The outer face of a toy-sized robot's wheel is a disc that everyone sees. It also stops the tyre from coming off outward.

It must:
- lie against a middle disc whose 46 mm rim carries a rubber ring, 3.5 in section and 53 outside;
- be clamped by two M3 pan-head screws, heads 5.6 across, 12.7 either side of the axis;
- let the end of the 3 mm motor shaft stand 1 mm into it at the centre;
- stay at least 2 inside the tread, and be about 3 thick;
- bear knocks in a classroom and be cheap to replace;
- serve left and right wheels from one stock item, 6,000 a year.

One stock item for both sides points to a flat part with no front or back. The disc is laser-cut from 3 mm acrylic and turned over for the other wheel, so its swept windows can lean the same way on both.

At 47.6 across it stands 0.8 above the tyre's seat and forms the groove's outer wall, 2.7 inside the tread. Three 3.2 holes lie in a row: two for the screws, and the middle one to clear the shaft's end.

Four swept windows and four short slots near the rim lighten the disc and give it its look. They are placed so that each screw sits in a spoke with more than 4 of material either side of its centre, which supports the whole 5.6 head. All their corners are rounded against cracks.

CAD program (CadQuery, mm):

```python
"""Outer disc."""

from math import cos, radians, sin
import cadquery as cq

SHEET = 3                       # acrylic of body and wheels
M3_HOLE = 3.2
DISC_D = 47.6
WHEEL_SCREW_R = 12.7
WINDOW_R, WINDOW_APEX, WINDOW_EDGES, WINDOW_ROUNDS = 21.1, (2.4, -2.5), (38, 83), (2.9, 4.5, 2)
RIM_SLOT = dict(inner=17.6, outer=21, middle=4, span=27, corner=1.3)


def both(x, y):
    return [(x, y), (-x, y)]


def toward(point, length, angle):
    return point[0] + length * cos(radians(angle)), point[1] + length * sin(radians(angle))


def curved_slot(inner, outer, middle, span, corner):
    start, end = middle - span / 2, middle + span / 2
    return (
        cq.Workplane("XY")
        .moveTo(*toward((0, 0), inner, start))
        .lineTo(*toward((0, 0), outer, start))
        .threePointArc(toward((0, 0), outer, middle), toward((0, 0), outer, end))
        .lineTo(*toward((0, 0), inner, end))
        .threePointArc(toward((0, 0), inner, middle), toward((0, 0), inner, start))
        .close()
        .extrude(SHEET)
        .edges("|Z")
        .fillet(corner)
    )


def sector_window(apex, edges, radius, rounds):
    """Two straight edges from an apex out to an arc about the axle."""
    ends = [toward(apex, 3 * radius, a) for a in edges]
    window = (
        cq.Workplane("XY")
        .polyline([apex, *ends])
        .close()
        .extrude(SHEET)
        .intersect(cq.Workplane("XY").circle(radius).extrude(SHEET))
    )
    for corner, r in zip((apex, *ends), rounds):
        nearest = cq.selectors.NearestToPointSelector((*corner, SHEET / 2))
        window = window.edges("|Z").edges(nearest).fillet(r)
    return window


window, slot = sector_window(WINDOW_APEX, WINDOW_EDGES, WINDOW_R, WINDOW_ROUNDS), curved_slot(**RIM_SLOT)
disc = (
    cq.Workplane("XY")
    .circle(DISC_D / 2)
    .extrude(SHEET)
    .faces(">Z")
    .workplane()
    .pushPoints([(0, 0), *both(WHEEL_SCREW_R, 0)])
    .hole(M3_HOLE)
)
for angle in range(0, 360, 90):
    for opening in (window, slot):
        disc = disc.cut(opening.rotate((0, 0, 0), (0, 0, 1), angle))

result = disc
```
